- Last intermediate gear of a micro servo: it takes torque from one pinion and drives the output wheel. z is measured from the servo's underside.
- It turns on a fixed, hardened Ø1.5 mm pin.
- Driver: 10 teeth, module 0.2, shifted +0.4, 4.3 mm away, teeth from z 21.6 to 24.2. Reduction here 3.3.
- Driven: 27 teeth, module 0.3, shifted −0.4, 5.55 mm away, teeth from z 24.2 to 26.8.
- Below, on the same pin, another gear ends at z 21.9. Above, the cover's face is at z 27.2.
- The output shaft, Ø3.9, passes 5.55 mm away. An Ø8 bearing sits round it from z 27.2 up.
- Load in a stall: 0.12 N m in, 74 N at the output teeth. Runs in grease.
- 10,000 pieces a year.

The 10-tooth driver and the reduction of 3.3 give a wheel of 33 teeth, 6.84 mm across. It passes the output shaft with about 0.2 mm to spare. The output side takes a 10-tooth pinion of module 0.3.

Wheel and pinion touch, so a hob would have no run-out beside the wheel. Metal injection moulding makes both in one piece, without a press fit to slip under 0.12 N m. The steel is 42CrMo4, hardened for the 74 N at the pinion.

The wheel is 2.0 mm wide and the pinion 2.9 mm, which covers the whole width of the output wheel. The pinion is shifted outward by 0.4 module, and 0.49 mm of steel remains between its roots and the 1.51 mm bore.

The last 0.2 mm is a plain hub of 2.4 mm diameter. It lets a smooth ring, not tooth ends, rub on the cover, and it stays clear of the bearing. End play is 0.2 mm.

The model, in CadQuery:

```python
"""Fourth gear. Its pinion ends in a plain hub, which stops just below the upper bearing.

Here z = 0 is the wheel's lower face, which lies 21.9 above the servo's underside.
"""

from math import acos, atan2, cos, degrees, pi, radians, sin, sqrt, tan
import cadquery as cq

LEAD_IN = 0.3
SEAT_PAD_Z = 27.2
GEAR_FLOOR_Z = 17.6
STAGES = ((0.2, 9, 26, 0.8), (0.2, 10, 33, 1.0), (0.2, 12, 31, 1.4), (0.2, 10, 33, 2.0), (0.3, 10, 27, 2.6))
SHIFTS = (0.4, 0.4, 0.5, 0.4, 0.4)  # in modules, outward on the pinion and inward on the wheel
BACKLASH = (0.03, 0.03, 0.03, 0.02, 0.02)
PRESSURE_ANGLE, PINION_TOPPING = 20, 0.1  # the pinions' tips are shortened to a land of 0.4 module or more
WHEEL_GAP, END_PLAY, SMALL_LEAD_IN = 0.3, 0.2, 0.1
SHIM_T = 0.2
ORDINALS = {1: "First", 2: "Second", 3: "Third", 4: "Fourth"}
OUTPUT_X = -6.5
AXLE_B_ANGLE = 23
AXLE_A_D = 1.5
AXLE_B_D = 1.0
AXLE_PLAY = 0.01
CENTRES = [module * (pinion + wheel) / 2 for module, pinion, wheel, _ in STAGES]
OUTPUT = (OUTPUT_X, 0)
AXLE_A = (OUTPUT_X + CENTRES[4], 0)
AXLE_B = (AXLE_A[0] + CENTRES[3] * cos(radians(AXLE_B_ANGLE)), CENTRES[3] * sin(radians(AXLE_B_ANGLE)))
MOTOR = (AXLE_B[0] + sqrt(CENTRES[0] ** 2 - AXLE_B[1] ** 2), 0)
AXES = (MOTOR, AXLE_B, AXLE_A, AXLE_B, AXLE_A, OUTPUT)
WHEEL_W = {n + 1: stage[3] for n, stage in enumerate(STAGES)}
WHEEL_Z = {n: GEAR_FLOOR_Z + SHIM_T + sum(WHEEL_W[k] + WHEEL_GAP for k in range(1, n)) for n in WHEEL_W}
GEAR_BORES = {n: (AXLE_B_D if n % 2 else AXLE_A_D) + AXLE_PLAY for n in ORDINALS}
GEAR_TOP = {1: WHEEL_Z[3], 2: WHEEL_Z[4], 3: WHEEL_Z[5], 4: SEAT_PAD_Z - END_PLAY}
GEAR_L = {n: GEAR_TOP[n] - WHEEL_Z[n] for n in ORDINALS}
GEAR_HUB_D, GEAR_HUB_L = 2.4, GEAR_TOP[4] - WHEEL_Z[5] - WHEEL_W[5]


def mouth(diameter, place, z, way, size=LEAD_IN):
    """The lead-in of a bore that opens at height z, upward (way 1) or downward (way -1)."""
    return cq.Workplane(
        obj=cq.Solid.makeCone(diameter / 2 + size, diameter / 2, size, cq.Vector(*place, z), cq.Vector(0, 0, -way))
    )


def tip_diameter(module, teeth, shift):
    return module * (teeth + 2 + 2 * shift)


def gear_outline(module, teeth, shift=0.0, backlash=0.0, topping=0.0, pressure_angle=PRESSURE_ANGLE, first_tooth=0):
    """Involute teeth, 2.25 modules deep less the topping. Each root is one full radius, tangent to both flanks."""
    alpha, pitch = radians(pressure_angle), 2 * pi / teeth
    base_r, full_r = module * teeth / 2 * cos(alpha), tip_diameter(module, teeth, shift) / 2
    tip_r, root_r = full_r - topping * module, full_r - 2.25 * module
    half_tooth = (pi / 2 + 2 * shift * tan(alpha) - backlash / module) / teeth + tan(alpha) - alpha

    def roll(r):
        return acos(min(base_r / r, 1))

    def flank(r):
        return half_tooth - tan(roll(r)) + roll(r)

    def polar(r, angle):
        return r * cos(angle), r * sin(angle)

    foot_r = root_r
    for _ in range(12):
        gap = pitch / 2 - flank(foot_r)
        foot_r = root_r / (cos(gap) - sin(gap) * tan(pi / 4 - (roll(foot_r) + gap) / 2))
    radii = [foot_r + (tip_r - foot_r) * (k / 5) ** 1.5 for k in range(6)]
    start = radians(first_tooth)
    outline = cq.Workplane("XY").moveTo(*polar(foot_r, start - flank(foot_r)))
    for k in range(teeth):
        middle = start + k * pitch
        rising = [polar(r, middle - flank(r)) for r in radii]
        falling = [polar(r, middle + flank(r)) for r in reversed(radii)]
        outline = (
            outline.spline(rising[1:], includeCurrent=True)
            .threePointArc(polar(tip_r, middle), falling[0])
            .spline(falling[1:], includeCurrent=True)
            .threePointArc(polar(root_r, middle + pitch / 2), polar(foot_r, middle + pitch - flank(foot_r)))
        )
    return outline.close()


def wheel_outline(stage, first_tooth):
    module, _, teeth, _ = STAGES[stage]
    return gear_outline(module, teeth, -SHIFTS[stage], BACKLASH[stage], first_tooth=first_tooth)


def pinion_outline(stage, first_tooth=0):
    module, teeth, _, _ = STAGES[stage]
    return gear_outline(module, teeth, SHIFTS[stage], topping=PINION_TOPPING, first_tooth=first_tooth)


def mesh_angle(stage):
    """The direction from a stage's pinion to its wheel."""
    (x0, y0), (x1, y1) = AXES[stage], AXES[stage + 1]
    return degrees(atan2(y1 - y0, x1 - x0))


n = 4

width, teeth = WHEEL_W[n], STAGES[n - 1][2]
wheel = wheel_outline(n - 1, mesh_angle(n - 1) + 180 + 180 / teeth).extrude(width)
pinion = pinion_outline(n, mesh_angle(n)).extrude(GEAR_L[n] - width - GEAR_HUB_L).translate((0, 0, width))
hub = cq.Workplane("XY").circle(GEAR_HUB_D / 2).extrude(GEAR_L[n])
bore = cq.Workplane("XY").circle(GEAR_BORES[n] / 2).extrude(GEAR_L[n])

result = (
    wheel.union(pinion)
    .union(hub)
    .cut(bore)
    .cut(mouth(GEAR_BORES[n], (0, 0), 0, -1, SMALL_LEAD_IN))
)
```
